- Top plate of a floor scrubber's welded frame. Carries tanks and water (100 kg, doubled at sills) and a battery. Wet; 200 a year.
- Datum: x from the nose, y from the centre line, mm. Steel rails are welded beneath at |y| 200–206, x 2–668.
- Skirt's inside: x 1.9, |y| 303.1, corners R 58, to x 615. Behind it, tank fenders leave |y| 236.
- M8 tank bolts: (300, ±255), (440, ±255), (745, ±216). M8 battery rods: (563, ±178).
- M4 screws: 52 square about (48, 0); (455, 57), (429, −47), (455, −80), (429, −144), (686, 137), (738, 163), (772, ±188), (772, ±222).
- Passing through: motors, 94 across, at (360, ±135), with leads, on a lift; actuators, put in from below, at x 311–394 and 671–754, |y| 19, in towers 85 wide inside; valve outlets (442, −112 ±12); a 16 mm hose at x 442, y 96–150; grommets of 26 at (110, 0) and 44 at (722, −158).

The plate ties everything to two rails, so it has to be weldable and hold many positions at once. S235, laser-cut in one set-up, does both; the M4 holes are then tapped, and the finished frame is powder coated with these threads plugged.

The tank bolts set the thickness. The four front ones stand 49 mm outside the rails. If they take all 2,000 N, each side sees 1,000 × 49 = 49 N m. Over 300 mm of 4.76 mm plate that is 43 MPa at the rails. Between them the same moment has to pass a motor window and the hose's window, which take 124 + 34 mm of that width. The 142 mm left see 91 MPa, and S235 yields at 235. The same thickness gives M4 nearly seven turns of thread.

The outline follows the skirt, 0.1 mm inside it at the nose and 1.1 mm at the sides, then steps in to |y| 231 to pass between the fenders. At the sides 0.1 mm would be too little: the powder adds nearly as much to each edge, and a bent skirt 606 mm wide can come out 0.5 mm narrow, which is 0.25 mm a side. Together they take up to 0.35 mm, so the sides stand at |y| 302. The nose can stay at x 2, since the skirt is pushed on from the front. The motor windows are 124 × 130 mm, since the motors move fore and aft with their lift, and their leads pass beside them. The actuator windows are as wide as their towers, 85 mm. All window corners are rounded.

The part in build123d (millimetres):

```python
"""Chassis plate."""

import math
from build123d import *

SHEET = 1.9
PLATE = 4.76
SIDES = (-1, 1)
UP = (0, 0, 1)
DOWN = (0, 0, -1)
CLEAR = {3: 3.4, 4: 4.5, 5: 5.5, 6: 6.6, 8: 9, 10: 11}  # ISO 273


def spot(point, normal):
    """A place whose z points out of the work."""
    return Location(Plane(tuple(point), z_dir=tuple(normal)))


def grid(xs, ys):
    return [(x, y) for x in xs for y in ys]


def pair(v):
    return (-v, v)


ROOT_R = 5
CHASSIS_Z = 277
TUNNEL_Y = 236
SKIRT_Y, SKIRT_END, SKIRT_R = 305, 615, 60
UNDER_Z, CHASSIS_END = CHASSIS_Z - PLATE, 790
NOSE_X = 2
MOTOR_WINDOW, ACTUATOR_WINDOW = (294, 418, 62, 192), (-24, 67)
CLIFF_EAR = 17
REAR_DROP_X = 772
REAR_DROP_Y = 205
LIDAR_X = 48
ARM_L = 110
FORK_W = 85
DECK_PIVOT, SQUEEGEE_PIVOT = 220, 625
BATTERY_X = 563
TIE_Y = 178
WATER_X = 442
PUMP_Y = 5
VALVE_Y = -112
STRAINER_X = 712
STRAINER_Y = 150
LEAD_D = 26
OVERFLOW_X = 662
OVERFLOW_LEAD_D = 44
TANK_BOLTS = [spot((x, s * y, CHASSIS_Z), DOWN) for x, y in ((300, 255), (440, 255), (745, 216)) for s in SIDES]
LIDAR_BOLTS = [spot((LIDAR_X + x, y, CHASSIS_Z), UP) for x, y in grid(pair(26), pair(26))]
LIDAR_LEAD, OVERFLOW_LEAD = Pos(LIDAR_X + 62, 0, CHASSIS_Z), Pos(OVERFLOW_X + 60, -158, CHASSIS_Z)
STRAINER, PUMP, VALVE = Pos(STRAINER_X, STRAINER_Y, UNDER_Z) * Rot(180, 0, 90), Pos(WATER_X, PUMP_Y, CHASSIS_Z), Pos(WATER_X, VALVE_Y, CHASSIS_Z)
WATER_BOLTS = [unit * Pos(d * 13, d * reach, 0) for unit, reach in ((STRAINER, 26), (PUMP, 52), (VALVE, 32)) for d in SIDES]
TIE_RODS = [Pos(BATTERY_X, y, CHASSIS_Z) for y in pair(TIE_Y)]
REAR_DROP_SENSORS = [Pos(REAR_DROP_X, y, UNDER_Z) * Rot(180, 0, 0) for y in pair(REAR_DROP_Y)]
REAR_DROP_BOLTS = [sensor * Pos(0, y, 0) for sensor in REAR_DROP_SENSORS for y in pair(CLIFF_EAR)]
LIFTS = [Pos(x, 0, 0) for x in (DECK_PIVOT, SQUEEGEE_PIVOT)]
CARRIERS = [lift * Pos(ARM_L, 0, 0) for lift in LIFTS]


def rod(d, start, way, length):
    return Solid.make_cylinder(d / 2, length, Plane(tuple(start), z_dir=tuple(way)))


def cut(*solids):
    add(list(solids), mode=Mode.SUBTRACT)


def drill(places, d, depth, above=0):
    cut(*[rod(d, (0, 0, above), DOWN, depth + above).moved(place) for place in places])


def outline(corners, grow=0, plane=Plane.XY):
    """A face from anticlockwise corners (u, v, radius), offset outward by grow."""
    points, ends = [Vector(c[0], c[1]) for c in corners], []
    for k, (point, corner) in enumerate(zip(points, corners)):
        a, b = (point - points[k - 1]).normalized(), (points[(k + 1) % len(points)] - point).normalized()
        turn = math.atan2(a.cross(b).Z, a.dot(b))
        out = Vector(a.Y + b.Y, -a.X - b.X).normalized()
        point, r = point + out * (grow / math.cos(turn / 2)), corner[2] if len(corner) > 2 else 0
        r = max(r + grow * math.copysign(1, turn), 0) if r else 0
        leg = r * math.tan(abs(turn) / 2)
        ends.append((point - a * leg, point - out * math.copysign(r / math.cos(turn / 2) - r, turn), point + b * leg, r))
    edges = []
    for (start, middle, end, r), following in zip(ends, ends[1:] + ends[:1]):
        edges += [Edge.make_three_point_arc(start, middle, end)] if r > 0.01 else []
        edges += [Edge.make_line(end, following[0])] if (following[0] - end).length > 1e-6 else []
    return Face(Wire(edges)).moved(Location(plane))


def oblong(u0, u1, v0, v1, r=0):
    return [(u0, v0, r), (u1, v0, r), (u1, v1, r), (u0, v1, r)]


def mirrored(half):
    """Corners on the -v side, completed by their mirror images."""
    return half + [(c[0], -c[1], *c[2:]) for c in half[::-1] if c[1]]


def prism(corners, z0, z1, grow=0, plane=Plane.XY):
    return Solid.extrude(outline(corners, grow, plane.offset(z0)), plane.z_dir * (z1 - z0))


def slot(length, width, u=0, v=0):
    return oblong(u - length / 2, u + length / 2, v - width / 2, v + width / 2, min(length, width) / 2)


y, (x0, x1, y0, y1), (a0, a1) = SKIRT_Y - SHEET - 1.1, MOTOR_WINDOW, ACTUATOR_WINDOW  # the sides leave room for powder and for a skirt bent narrow
with BuildPart() as plate:
    add(prism(mirrored([(NOSE_X, -y, SKIRT_R - NOSE_X), (SKIRT_END - 3, -y, 5), (SKIRT_END - 3, ROOT_R - TUNNEL_Y, 5), (CHASSIS_END, ROOT_R - TUNNEL_Y, 15)]), UNDER_Z, CHASSIS_Z))
    cut(*[prism(oblong(x0, x1, *sorted((s * y0, s * y1)), 10), UNDER_Z, CHASSIS_Z) for s in SIDES])
    cut(*[prism(oblong(*sorted((c.position.X + d * a0, c.position.X + d * a1)), *pair(FORK_W / 2), 6), UNDER_Z, CHASSIS_Z) for c, d in zip(CARRIERS, (1, -1))])
    cut(prism(slot(20, 46, WATER_X, VALVE_Y), UNDER_Z, CHASSIS_Z))
    cut(prism(oblong(WATER_X - 13, WATER_X + 21, 88, STRAINER_Y + 4, 10), UNDER_Z, CHASSIS_Z))
    drill([LIDAR_LEAD], LEAD_D, PLATE)
    drill([OVERFLOW_LEAD], OVERFLOW_LEAD_D, PLATE)
    drill(TANK_BOLTS, CLEAR[8], 0, PLATE)
    drill(LIDAR_BOLTS + WATER_BOLTS + REAR_DROP_BOLTS, 4, PLATE)
    drill(TIE_RODS, CLEAR[8], PLATE)

result = plate.part
```
